- Grips one run of a T10 belt, so that a telescopic arm's stage moves with it.
- Belt: 32 mm wide, 10 mm pitch, teeth 2.5 mm high and 5.3 mm wide at the root.
- Datum: the belt's land between its teeth.
- A pressure block, 80 x 56 mm, lies on the belt's back. Screws come from its side.
- Behind the teeth, a wall slides past 10 mm from the datum.
- Rails to both sides leave 61 mm.
- Pull: 1.45 kN, reversing little, for millions of strokes.
- Annual need: 40.

Friction alone would let a polyurethane belt creep, so the plate takes hold of its teeth. Eight milled grooves at 10 mm pitch share 1.45 kN, about 180 N a tooth. Each is 5.5 mm wide and 2.5 mm deep, which gives the tooth 0.2 mm of play, and 38 mm long, so the 32 mm belt lies freely between its ends.

The sliding wall leaves 10 mm. A plate of 8 mm keeps 2 mm clear, and that rules out nuts or heads behind it. So the four M5 screws end in threads in the plate itself, at 60 x 42 mm, just outside the belt's edges. Steel gives those short threads their strength; I use bright S235 flat bar, sawn to 80 x 56 mm and blackened.

The model, in build123d:

```python
"""Belt clamp. z = 0 is its back, toward the sliding wall; the belt's land, the brief's datum, lies on the grooved face at z = 8."""

from collections import defaultdict
from typing import NamedTuple
from build123d import *

X = Vector(1, 0, 0)
Z = Vector(0, 0, 1)
LOW, HIGH = (Align.CENTER, Align.CENTER, Align.MIN), (Align.CENTER, Align.CENTER, Align.MAX)
SIDES = (-1, 1)


def frame(origin, z=Z, x=None):
    return Plane(origin, x_dir=x, z_dir=z).location


def spot(at, x=0, y=0, z=0):
    """Where a point of the frame at lies in the robot."""
    return (at * Pos(x, y, z)).position


def way(at, x=0, y=0, z=0):
    return spot(at, x, y, z) - at.position


def row(middle, pitch, count):
    return [middle + pitch * (k - (count - 1) / 2) for k in range(count)]


def grid(across, along, z=0, x=0, y=0):
    return [(x + i * across / 2, y + j * along / 2, z) for i in SIDES for j in SIDES]


CAP = "Cap screw"


class Screws:
    """A pattern of like screws: the points where their heads bear, and the way out of the work, both in the frame on."""

    seats = defaultdict(list)

    def __init__(self, kind, d, length, points, out=Z, on=Location()):
        self.kind, self.d, self.length, self.out = kind, d, length, way(on, *out)
        self.places = [on * frame(point, out) for point in points]
        seats = Screws.seats[kind, d, length]
        self.copies = [f"{kind} M{d}x{length}-{len(seats) + k + 1}" for k in range(len(points))]
        seats += self.places

    def on(self, at, down=0):
        """The seats as the piece that stands at that place sees them."""
        return [at.inverse() * place * Pos(0, 0, -down) for place in self.places]


class Guide(NamedTuple):
    """A profile rail and its ball block."""

    width: float
    height: float
    waist: float
    pitch: float
    screw: int
    sink: float
    top: float
    gap: float
    block_w: float
    body_w: float
    flange: float
    block_l: float
    steel_l: float
    holes_along: float
    holes_across: float
    thread: int
    deep: float


GUIDE_25 = Guide(23, 22, 16.6, 60, 6, 9, 40, 5.5, 48, 48, 10, 84, 58, 35, 35, 6, 8)
GROUND_T = 24  # the plates that carry guide blocks, ground from 25
PLATE_T, RIB_T = 25, 20
ANCHOR_SCREW_L = 55
PLATEN = ANCHOR_SCREW_L - PLATE_T  # height of the face that the robot stands on, above the tips of its anchor screws
CROSS_Y = -305
CROSS_FRONT = -615
HEAD_FACE = CROSS_FRONT - RIB_T - GROUND_T
STAGE_W = 80
STAGE_L = 1590
CAP_T = 8
ARM_TOP = PLATEN + 2460
STAGE_TOP = ARM_TOP - CAP_T
STAGE_BOTTOM = STAGE_TOP - STAGE_L
FIRST_X = HEAD_FACE - GUIDE_25.top - STAGE_W / 2
BELT_PITCH = 10
BELT_TIP_R = 47.5
BELT_LAND_R = 50
BELT_BACK_R = 52
CHEEK_SLOT = (54, 64)
TENSION_LEFT = 8
IDLER_Z = (STAGE_TOP - CHEEK_SLOT[1], STAGE_BOTTOM - CAP_T - CHEEK_SLOT[1] + TENSION_LEFT)
CLAMP_L, CLAMP_W, CLAMP_T, CLAMP_GROOVE, CLAMP_GROOVE_L, CLAMP_HOLES = 80, 56, 8, 5.5, 38, (60, 42)
CLAMP_FRAMES = [frame((FIRST_X, CROSS_Y, IDLER_Z[0] - teeth * BELT_PITCH), side * X, Z) for side, teeth in ((1, 130), (-1, 9))]
CLAMP_GRIPS = (2, 1)
CLAMP_AT = [at * Pos(0, 0, BELT_LAND_R - CLAMP_T) for at in CLAMP_FRAMES]
CLAMP_SPACER_AT = [at * Pos(0, 0, BELT_BACK_R) for at in CLAMP_FRAMES]
CLAMP_SCREWS = [Screws(CAP, 5, 25, [p for x in row(0, CLAMP_L, n) for p in grid(*CLAMP_HOLES, 15, x)], on=at) for n, at in zip(CLAMP_GRIPS, CLAMP_SPACER_AT)]


def tapped(patterns, at, depth):
    """Threads through a wall whose far face lies within depth under the heads."""
    for screws in patterns:
        with Locations(*screws.on(at)):
            Cylinder(screws.d / 2, depth, align=HIGH, mode=Mode.SUBTRACT)


n = 1

length = CLAMP_L * CLAMP_GRIPS[n]
with BuildPart() as clamp:
    Box(length, CLAMP_W, CLAMP_T, align=LOW)
    with BuildSketch(Plane.XY.offset(CLAMP_T)):
        with GridLocations(BELT_PITCH, 1, length // BELT_PITCH, 1):
            SlotOverall(CLAMP_GROOVE_L, CLAMP_GROOVE, rotation=90)
    extrude(amount=BELT_TIP_R - BELT_LAND_R, mode=Mode.SUBTRACT)
    tapped([CLAMP_SCREWS[n]], CLAMP_AT[n], 60)

result = clamp.part
```
